This pin joins a foot pedal to the link that pulls a latch. Measure from the mount's centre plane; both sides are alike. The link's plates lie from 64.3 to 67.3 mm out, the pedal's cheeks from 72.1 to 76.5 mm, and the fixed side walls begin at 78 mm. Link and cheeks have 10.2 mm holes. Pedal, link and pin are joined on the bench, then lowered between the walls. In use the pin swings through 31 degrees on a 34 mm radius, always facing plain wall. Latch springs load it with up to 150 N. The pedal has no stop of its own: its stroke ends when the latch meets the end of its slot, and from there the foot pulls on the pin too. A person's full weight, 800 N on the tread's outer edge, 117 mm from the pivot, pulls with 3,000 N, as the link's line passes 31.4 mm from the pivot. The two plates share either load. It must not work loose, and it gets salt water and no grease. Make 4,000 a year.

The walls always face the pin's ends, so they can keep it in. That saves clips and grooves in a narrow gap. I make it 154.6 mm long, which leaves 0.7 mm to each wall when centred. If it drifts against one wall, it still reaches through both cheeks.

The holes call for a nominal 10 mm; 9.95 mm turns freely in them. The springs hardly strain it: 75 N a side, 8.5 mm from plate to cheek, gives 640 N mm, or under 7 MPa in bending. A person's weight on the pedal counts for far more: 1,500 N a side gives 12,750 N mm, or about 132 MPa. Annealed 316 yields at about 205 MPa, so the pin stays straight.

Salt water without grease points to 316 stainless, turned from bar and ground. Each end has a 0.8 mm chamfer, which leads the pin through four holes in a row and keeps a sharp rim off the wall.

The part in CadQuery (millimetres):

```python
"""Crank pin."""

import cadquery as cq

WALL_IN = 78
PIN_PLAY = 0.05
PEDAL_PIN_D = 10

half = WALL_IN - 0.7  # the base's walls keep it in
r = (PEDAL_PIN_D - PIN_PLAY) / 2

result = cq.Workplane("XY").cylinder(2 * half, r).faces("|Z").edges().chamfer(0.8)
```
